- Keeps the spray of a spinning scrub disc from leaving sideways under a floor-cleaning robot.
- It hangs on the scrub deck's upright steel ear, 158 mm long. Three sleeves, 8 mm across and 50 mm apart in a level row, stand out of the ear. A strap over them leaves a 3.4 mm gap. The ear ends 10 mm below the sleeves' centres, the strap 9 mm.
- Datum: the sleeves' centres. They are 66 mm above the floor in travel, 41 mm at work with new brushes, and 20 mm with worn ones.
- At work the lower edge must rest on the floor at any of these heights, without adjustment.
- In travel it must stay at least 10 mm off the floor.
- Water, detergent, constant rubbing on tiles.
- 4,000 a year.

Between travel and worn brushes the deck comes down 46 mm, so a fixed flap would either miss the floor or fold under. This one slides. It is a flat piece of 3 mm EPDM with three upright slots, and the floor pushes it up along the sleeves.

The piece is 158 mm long and 65 mm high. Hanging, its lower edge lies 54 mm below the sleeves, 12 mm off the floor in travel. With new brushes the floor lifts it 13 mm, with worn ones 34 mm. The slots allow 35 mm, so 1 mm is left.

The 3.4 mm gap leaves 0.4 mm of play, and the rubber is meant to fall back by its own weight of about 32 g. That small weight is also all that presses it on the floor, which keeps wear low.

The slots are 10 mm wide for the 8 mm sleeves. At 8.2 mm the skirt could stick: 0.2 mm is less than a die's scatter in rubber. It is also less than the 0.3 mm by which the 100 mm between the outer slots grow when the rubber is 20 °C warmer. The slots are 44 mm long overall, because a sleeve that runs along a slot's side meets the round end 1 mm early. Even there it has the 35 mm.

The slots also let spray out. With new brushes each is open below the ear, from 14 to 31 mm above the floor. The strap's designer is therefore asked for an apron of 1 mm EPDM, 128 mm long like the strap and glued to its outside, with 9 mm holes round the screws' heads. It hangs over the slots to 30 mm below the sleeves' centres, which with new brushes is 11 mm above the floor. With worn brushes its last 10 mm bend outward on the floor.

EPDM stands water and detergent. A steel-rule die cuts outline and slots in one stroke from sheet.

The model, in CadQuery:

```python
"""Splash skirt, drawn flat and hanging as in travel: y is the height above the floor, and the sleeves' centres lie at y = 66, the middle one at x = 0."""

import math
import cadquery as cq

PAN_Z = 80
DECK_RANGE = (-60, 10)
DECK_FLOAT = 28
SPLASH_LINE, SPLASH_Z = ((338, 140), (252, 272)), 12  # the outer face of the splash skirts

SPLASH_T, SPLASH_SCREWS, SPLASH_SCREW_Z = 3, (-50, 0, 50), PAN_Z - 14
SPLASH_FLOAT = -DECK_RANGE[0] - DECK_FLOAT // 2 - SPLASH_Z + 1  # the skirts ride up in slots when they meet the floor: 13 mm with new brushes, 34 with worn ones
SPLASH_SPACER = (4.3, 8, SPLASH_T + 0.4)
SPLASH_SLOT = (SPLASH_SCREW_Z - SPLASH_FLOAT, SPLASH_SCREW_Z - 1, SPLASH_SPACER[1] + 2)  # centres of its round ends, and its width: 1 mm is free on each side of a sleeve


def splash_length():
    return round(math.dist(*SPLASH_LINE))


top = SPLASH_SCREW_Z + 11
skirt = (
    cq.Workplane("XY")
    .center(0, (SPLASH_Z + top) / 2)
    .rect(splash_length(), top - SPLASH_Z)
    .extrude(SPLASH_T)
    .edges("|Z")
    .fillet(4)
)

low, high, width = SPLASH_SLOT
slots = (
    cq.Workplane("XY")
    .pushPoints([(u, (low + high) / 2) for u in SPLASH_SCREWS])
    .slot2D(high - low + width, width, 90)
    .extrude(SPLASH_T)
)

result = skirt.cut(slots)
```
